A fixed wall is needed between the two cylinders of a small air actuator, 3,000 a year, holding 6.2 bar above it with a vented space below, at up to 150 °C. Let z = 0 be the housing's ledge, 24.5 to 25.4 mm across inside a 25.4 mm register 0.8 mm deep. The cap's end bears down at z = 1.4 with 1.9 kN; its 24 mm bore must be centred and sealed by the wall. A 4.9 mm rod slides 0.45 mm through the middle, carrying a rubber ring for a 5 mm bore in a groove from z = 1.1 to 2.5 when shut, and lets air out from z = 4.1 up. The upper piston's underside is at z = 5.3 and may fall 0.3 mm lower in a fault.

The wall has to line up two cylinders as well as part them, so it is turned from 6061-T6, with its bore and both outside diameters true to each other. It gets only a thin anodised coat.

A rim 25.36 mm across and 1.4 mm thick drops into the register and is clamped by the cap. Above it the body is 23.94 mm across and centres the cap's bore. An O-ring groove at z = 3.1, 21.5 mm at the bottom, leaves 1.25 mm for a 1.5 mm cord, about 16% squeeze once the ring is stretched.

The air load is 0.62 × 433 = 268 N, downward, so it presses the rim onto its ledge.

The top is at z = 4.9, clear of the piston even after a fault. A well 10 mm wide and 1.2 mm deep gives the rod's air a way out. Below it, the 5 mm bore is long enough to keep the rod's ring inside throughout. Its lower mouth is flared so the ring enters uncut.

CAD program (build123d, mm):

```python
"""Partition."""

from build123d import *

EDGE, FINE_EDGE = 0.2, 0.1
BORE, ROD_BORE = 24, 5
STATIC_GROOVE = 21.5
BIG_GROOVE_W = 2
FLARE, LEAD_IN = 0.5, 0.45  # 30 degree mouths of the bores
WELL_D, WELL_H = 10, 1.2  # where the air leaves the rod
REGISTER_D = 25.4
PARTITION_D, PARTITION_H, PARTITION_RING = BORE - 0.06, 4.9, 3.1
RIM_D, RIM_T = REGISTER_D - 0.04, 1.4


def turned(profile, mode=Mode.ADD):
    """Revolves a half section of (diameter, z) points about z."""
    with BuildSketch(Plane.XZ) as section:
        Polygon(*[(d / 2, z) for d, z in profile], align=None)
    revolve(section.sketch.faces(), Axis.Z, mode=mode)


def groove(inner, outer, low, high):
    turned([(inner, low), (outer, low), (outer, high), (inner, high)], Mode.SUBTRACT)


def ring_groove(d, width, z):
    groove(d, BORE, z - width / 2, z + width / 2)


def circles(part, d, z):
    """The round edges of one diameter at one height."""
    return part.edges().filter_by(GeomType.CIRCLE).filter_by(lambda e: abs(e.radius - d / 2) + abs(e.arc_center.Z - z) < 1e-3)


well = PARTITION_H - WELL_H
with BuildPart() as p:
    turned([(ROD_BORE, LEAD_IN), (ROD_BORE + FLARE, 0), (RIM_D, 0), (RIM_D, RIM_T), (PARTITION_D, RIM_T),
            (PARTITION_D, PARTITION_H), (WELL_D, PARTITION_H), (WELL_D, well), (ROD_BORE, well)])
    chamfer(circles(p, PARTITION_D, PARTITION_H), EDGE)
    chamfer(circles(p, RIM_D, 0), FINE_EDGE)
    ring_groove(STATIC_GROOVE, BIG_GROOVE_W, PARTITION_RING)

result = p.part
```
